The front end of an underwater arm's forearm has to hold the wrist's main bearing and keep out the sea at 300 m while the wrist turns. Take the forearm tube's seam as 0. The tube enters with an O-ring for a 33 mm bore and an M32 x 1 thread, and its end at 9 mm must clamp the outer ring of a 20 x 31 x 5 mm crossed roller bearing. A ground 23 mm shaft runs forward from 14 mm and turns in a 1.5 mm X-ring. The turning head, 36 mm across, begins at 18.8 mm. Driving the gripper open in air pushes the bearing forward with 600 N. A 12 mm wide clamp for a 40 mm round goes round the outside. 200 are needed a year.

Bearing, seal and thread share one axis, so the collar is turned from aluminium 6061-T6 and hard anodised. From the rear it has the 33 mm sealing bore, the M32 x 1 thread to 9.9 mm and a 31 mm seat that ends in a shoulder at 14 mm. That shoulder takes the 600 N. A recess of 26.5 mm, 0.3 mm deep, keeps the turning inner ring off it.

The rear face stands 0.1 mm clear of the tube's flange, so the thread's pull goes into the bearing and not into the seam. The O-ring seals across that gap.

At the front a 23.1 mm hole surrounds the shaft. The X-ring's groove is 25.7 mm across, which leaves 1.35 mm for the 1.5 mm section, a squeeze of a tenth to keep friction low. The outside is 40 mm for the clamp and tapers to 36 mm at 18.5 mm, to meet the head with a 0.3 mm gap.

The model, in CadQuery:

```python
"""Wrist collar."""

import cadquery as cq

COLLAR_D, WAIST_D = 40, 36
SEAM = 0.4  # chamfer on both edges of the rear face
BLEND = 1.5  # radius where the 45 degree taper leaves the 40 mm outside
STEP = (COLLAR_D - WAIST_D) / 2
WRIST_COLLAR_AT = 108.5
WRIST_FACE = 127
PITCH = 1  # of the tube's thread
TUBE_THREAD, TUBE_SEAL_D, TUBE_SPIGOT_L = 32, 33, 9  # M32 x 1, on the forearm
TUBE_CORE = TUBE_THREAD - PITCH
TUBE_SEAL_DEEP, TUBE_THREAD_DEEP = 3.8, 9.8
CLAMP_GAP = 0.1  # left in the seam with the forearm tube, so that the tube's end clamps the bearing
ROLLER_BEARING = (20, 31, 5)  # crossed rollers: bore, outside, width
JOURNAL_D, JOURNAL_GAP, RING_RELIEF = 23, 0.1, 26.5  # the shaft under the X-ring, plunge ground without lead; its play in the hole; the recess that clears the inner ring
WRIST_SEAL_AT = 2.2
SEAL_GROOVE_W = 1.85
SEAL_GROOVE_DEEP = 1.35


def half_section(*corners):
    """Sketch of a turned piece from corners (diameter, z)."""
    return cq.Workplane("XZ").polyline([(d / 2, z) for d, z in corners]).close()


def journal_groove(middle):
    """Corners of the groove for a rotary seal."""
    hole, bottom = JOURNAL_D + JOURNAL_GAP, JOURNAL_D + 2 * SEAL_GROOVE_DEEP
    top, low = middle + SEAL_GROOVE_W / 2, middle - SEAL_GROOVE_W / 2
    return [(hole, top), (bottom, top), (bottom, low), (hole, low)]


def tube_seat(z):
    """Corners of the sealed and threaded bore that takes a tube's end."""
    return [(TUBE_CORE, z + TUBE_THREAD_DEEP), (TUBE_THREAD, z + TUBE_THREAD_DEEP),
            (TUBE_THREAD, z + TUBE_SEAL_DEEP + PITCH / 2), (TUBE_SEAL_D, z + TUBE_SEAL_DEEP), (TUBE_SEAL_D, z)]


length, seat, hole = WRIST_FACE - WRIST_COLLAR_AT, TUBE_SPIGOT_L + ROLLER_BEARING[2], JOURNAL_D + JOURNAL_GAP
collar = half_section(
    (COLLAR_D, CLAMP_GAP), (COLLAR_D, length - STEP), (WAIST_D, length), (hole, length),
    *journal_groove(length - WRIST_SEAL_AT),
    (hole, seat + 0.3), (RING_RELIEF, seat + 0.3), (RING_RELIEF, seat), (TUBE_CORE, seat),
    *tube_seat(CLAMP_GAP),
).revolve(360, (0, 0, 0), (0, 1, 0))

collar = collar.edges(cq.selectors.NearestToPointSelector((0, 0, length - STEP))).fillet(BLEND)
collar = collar.faces("<Z").edges("%CIRCLE").chamfer(SEAM)
collar = collar.faces(">Z").edges("%CIRCLE").edges(cq.selectors.RadiusNthSelector(0)).chamfer(0.3)

result = collar
```
